Either side of the contact gap in a DC breaker stands a steel plate that carries a magnet's field. The arc burns between them and must not reach the steel. Design the guard that covers one plate; the same guard should serve both sides.

Take one corner of the magnet as origin.
- Steel plate: 19.8 x 18 mm from that corner; all of it facing the arc must be covered, except at the openings that the next three items need.
- Magnet: 5 x 5 mm from the corner, passing through the guard's plane.
- Rivet boss: 6.5 mm diameter, centred at 9.8, 5.5, also passing through.
- A copper conductor 0.9 mm thick enters from the magnet's side at height 10.8, up to 1.8 mm in.
- Free room: 22.3 x 20.6 mm, and 2.29 mm thick.
- It must insulate, survive repeated arcs and let the field through.
- 2,000,000 a year.

Arc heat rules out plastics, and the need to insulate rules out metals. Steatite is a cheap technical ceramic that meets both demands and doesn't disturb the field.

The shield is a plain plate of 22 x 20.3 x 2 mm. It overlaps the steel by 2.2 and 2.3 mm on its two open sides, so the arc can't easily step round the edge. Its two faces are alike, so the same piece serves either side.

One corner is cut out 5.25 mm each way for the magnet. A 7 mm hole clears the boss, and a slot 2 mm wide and 2.3 mm deep lets the conductor in. Firing shrinks the part unevenly, hence 0.25 mm of play round magnet and boss. The thickness needs such play too: 2.2 mm in a room of 2.29 mm would leave 0.09 mm, less than the usual tolerance of about ±0.1 mm for an unground part, and a fired plate also warps a little, so many would jam. The plate is therefore 2 mm thick, which leaves 0.29 mm.

It is dry pressed and fired. All its features run straight through along the pressing direction. The web between hole and magnet corner is only about 1.1 mm wide; that is its weak spot in handling.

The model, in CadQuery:

```python
"""Arc shield."""

import cadquery as cq

RIVETS = [(27.2, 40.5), (-27.2, 40.5), (14.4, 49.6), (23, -1), (-27.2, 23.3), (-7, 8.7)]
BOSS_D = 6.5
STRIP_T = 1.21
THIN_T = 0.91
TAB_X = -20.1
RUNNER_NECK = (-17.5, -15)
BIMETAL_X = TAB_X + STRIP_T / 2 + THIN_T  # its face toward the contacts
RUNNER_Y = (3.55, 23.1)
RUNNER_END = 22.6
MAGNET = 5
MAGNET_AT = cq.Vector(-16.8, 3.2)
SHIELD = (22, 20.3)
SHIELD_T = 2  # leaves 0.29 of play for tolerance and warp
FIRED_PLAY = 0.25
RUNNER_X = BIMETAL_X - THIN_T / 2
RUNNER = [(RUNNER_END, RUNNER_Y[0]), (4.5, RUNNER_Y[0]), (-7.1, 14), (RUNNER_X, 14), (RUNNER_X, 9.8)]

neck = cq.Vector(RUNNER_NECK[1], RUNNER[-2][1]) - MAGNET_AT
boss = cq.Vector(*RIVETS[-1]) - MAGNET_AT

result = (
    cq.Workplane("XY")
    .box(*SHIELD, SHIELD_T, centered=(False, False, True))
    .moveTo(MAGNET / 2, MAGNET / 2)
    .rect(MAGNET + 2 * FIRED_PLAY, MAGNET + 2 * FIRED_PLAY)
    .extrude(SHIELD_T / 2, both=True, combine="cut")
    .moveTo(neck.x + (0.5 - MAGNET) / 2, neck.y)  # way for the arc runner's end
    .rect(MAGNET + 0.5, 2)
    .extrude(SHIELD_T / 2, both=True, combine="cut")
    .edges("|Z")
    .fillet(0.5)
    .moveTo(boss.x, boss.y)
    .circle(BOSS_D / 2 + FIRED_PLAY)
    .extrude(SHIELD_T / 2, both=True, combine="cut")
)
```
